A rescue robot lifts itself on swinging flippers, and this part turns one flipper about a fixed hollow axle. Measured outward from the axle's shoulder, two 35 x 47 x 7 mm ball bearings sit at 0 to 7 and 22 to 29 mm. A 28-tooth pinion of module 2.5, with teeth from 0 to 14 mm, drives it at 105 mm centres with a 2:1 reduction. The flipper's inner plate, 4 mm thick with a 52 mm hole, lies against it at 34 mm. A seal for a 70 mm shaft runs on it from 20 to 27 mm. A 6 x 3 mm magnet must pass a sensor at 52 mm radius, whose face is 1 mm inside the shoulder. Standing takes 74 N m, and the servo can give 133. It runs in grease. Eight are made a year.

Gear and hub are one piece of 7075-T6, so no joint lies between the teeth and the hub. It is turned, milled and then hobbed with 56 teeth.

At 133 N m the teeth carry 133 / 0.070 = 1,900 N. Over a 12 mm width that is about 150 MPa at the root, which this alloy bears. The pinion overlaps the teeth by 1 mm at each side, so the full width always meshes.

Between hub and rim the web is thinned to 6 mm and has eight 22 mm holes to save weight. The hub is 70 mm across for the seal. Inside, a 44 mm bore leaves a shoulder for each bearing.

A 51.8 mm spigot centres the flipper's plate. Six M5 threads on a 61 mm circle hold it, with 133 / 0.0305 / 6 = 730 N on each. The magnet sits in a 3 mm deep pocket, 2 mm from the sensor.

CAD program (build123d, mm):

```python
"""Flipper gear. z points outward along the axle, whose shoulder is at z = 194."""

import math
from build123d import *

PITCH = {2.5: 0.45, 3: 0.5, 4: 0.7, 5: 0.8}
LEAD_IN = 0.5
PRESS = 0.01
PLASTIC_PRESS = 0.08
MODULE = 2.5
GEAR_TEETH = 56
BACKLASH = 0.14
FLIPPER_GEAR_W, FLIPPER_WEB, FLIPPER_RECESS = 12, 6, (36, 60)  # tooth roots bear 83 MPa at 74 N m, and 150 at the servo's peak
HUB_BEARING_Y = (194, 216)
GEAR_Y, HUB_D, HUB_PCD, HUB_SPIGOT = 195, 70, 61, 52
GEAR_HOLE_D, GEAR_HOLE_PCD, MAGNET_R, MAGNET_HOLE = 22, 96, 52, 6.1
BEARINGS = {"6803": (17, 26, 5, 0, 0), "6903": (17, 30, 7, 0, 0), "6804": (20, 32, 7, 0, 0), "6807": (35, 47, 7, 0, 0), "6808": (40, 52, 7, 0, 0),
            "F6803": (17, 26, 5, 28, 1), "F6801": (12, 21, 5, 23, 1), "F6900": (10, 22, 6, 25, 1.5)}
SEAT = {name: sizes[1] - (PLASTIC_PRESS if name == "F6900" else PRESS) for name, sizes in BEARINGS.items()}  # K7 in metal
INNER_Y = 228
INNER_T = 4
POST_Y = INNER_Y + INNER_T
HIGH = (Align.CENTER, Align.CENTER, Align.MAX)


def polar(r, angle, about=(0, 0)):
    return about[0] + r * math.cos(math.radians(angle)), about[1] + r * math.sin(math.radians(angle))


def bolt_circle(pcd, count, start=0, about=(0, 0)):
    return [polar(pcd / 2, start + 360 * k / count, about) for k in range(count)]


def chamfered(profile):
    """The corners of a turned profile: (r, z), or (r, z, c) for one that is chamfered by c."""
    points = []
    for before, (r, z, *size), after in zip(profile[-1:] + profile, profile, profile[1:] + profile[:1]):
        for to in (before, after) if size else ():
            share = size[0] / math.dist((r, z), to[:2])
            points.append((r + (to[0] - r) * share, z + (to[1] - z) * share))
        points += [] if size else [(r, z)]
    return points


def half_section(profile):
    with BuildSketch(Plane.XZ) as half:
        Polygon(*chamfered(profile), align=None)
    return half.sketch


def holes(points, d, plane=Plane.XY, depth=None):
    """Round holes at points of a plane: right through, or to a depth under it."""
    with Locations(*(plane.location * Pos(x, y) for x, y in points)):
        Cylinder(d / 2, depth or 1000, align=HIGH if depth else Align.CENTER, mode=Mode.SUBTRACT)


def tapped(points, m, plane, depth):
    """Blind threads, with the tapping drill three pitches deeper."""
    holes(points, m, plane, depth)
    holes(points, m - PITCH[m], plane, depth + 3 * PITCH[m])


def top(z):
    return Plane.XY.offset(z)


def under(z=0):
    """A face that looks down; its y is the piece's -y."""
    return Plane((0, 0, z), x_dir=(1, 0, 0), z_dir=(0, 0, -1))


def tip_radius(module, teeth):
    return module * (teeth / 2 + 1)


def tooth_gaps(module, teeth, backlash):
    """The gaps of a 20 degree involute gear that has a tooth on +x."""
    pitch_r, angle = module * teeth / 2, math.radians(20)
    base_r, root_r, past_r = pitch_r * math.cos(angle), pitch_r - 1.25 * module, pitch_r + 1.1 * module
    involute = lambda a: math.tan(a) - a
    half = lambda r: math.degrees((math.pi * module / 2 + backlash) / (2 * pitch_r) - involute(angle) + involute(math.acos(base_r / r)))
    start_r = max(base_r, root_r + 0.3 * module)
    with BuildSketch() as gap:
        with BuildLine():
            for k in (-1, 1):
                ThreePointArc(*(polar(r, k * half(r)) for r in (start_r, pitch_r, past_r)))
                Line(polar(start_r, k * half(start_r)), polar(root_r, k * half(start_r) * 0.6))
            Line(*(polar(root_r, k * half(start_r) * 0.6) for k in (-1, 1)))
            Line(*(polar(past_r, k * half(past_r)) for k in (-1, 1)))
        make_face()
    with BuildSketch() as gaps:
        with PolarLocations(0, teeth, 180 / teeth):
            add(gap.sketch)
    return gaps.sketch


GEAR_R = tip_radius(MODULE, GEAR_TEETH)
HUB_BORE, HUB_STEP = SEAT["6807"] / 2, HUB_BEARING_Y[0] + BEARINGS["6807"][2]
FLIPPER_GEAR = [(HUB_BORE, GEAR_Y, LEAD_IN), (GEAR_R, GEAR_Y), (GEAR_R, GEAR_Y + FLIPPER_GEAR_W), (HUB_D / 2, GEAR_Y + FLIPPER_GEAR_W), (HUB_D / 2, INNER_Y, 1),
                (HUB_SPIGOT / 2 - 0.1, INNER_Y), (HUB_SPIGOT / 2 - 0.1, POST_Y - 0.5, LEAD_IN), (HUB_BORE, POST_Y - 0.5, LEAD_IN),
                (HUB_BORE, HUB_BEARING_Y[1]), (HUB_BORE - 1.5, HUB_BEARING_Y[1]), (HUB_BORE - 1.5, HUB_STEP), (HUB_BORE, HUB_STEP)]

with BuildPart() as gear:
    revolve(half_section(FLIPPER_GEAR), Axis.Z)
    extrude(tooth_gaps(MODULE, GEAR_TEETH, BACKLASH), amount=INNER_Y, mode=Mode.SUBTRACT)
    with BuildSketch(top(GEAR_Y + FLIPPER_WEB)):
        Circle(FLIPPER_RECESS[1])
        Circle(FLIPPER_RECESS[0], mode=Mode.SUBTRACT)
    extrude(amount=FLIPPER_GEAR_W, mode=Mode.SUBTRACT)
    holes(bolt_circle(GEAR_HOLE_PCD, 8, 22.5), GEAR_HOLE_D)
    holes([(MAGNET_R, 0)], MAGNET_HOLE, under(GEAR_Y), 3)
    tapped(bolt_circle(HUB_PCD, 6), 5, top(INNER_Y), 12)

result = gear.part
```
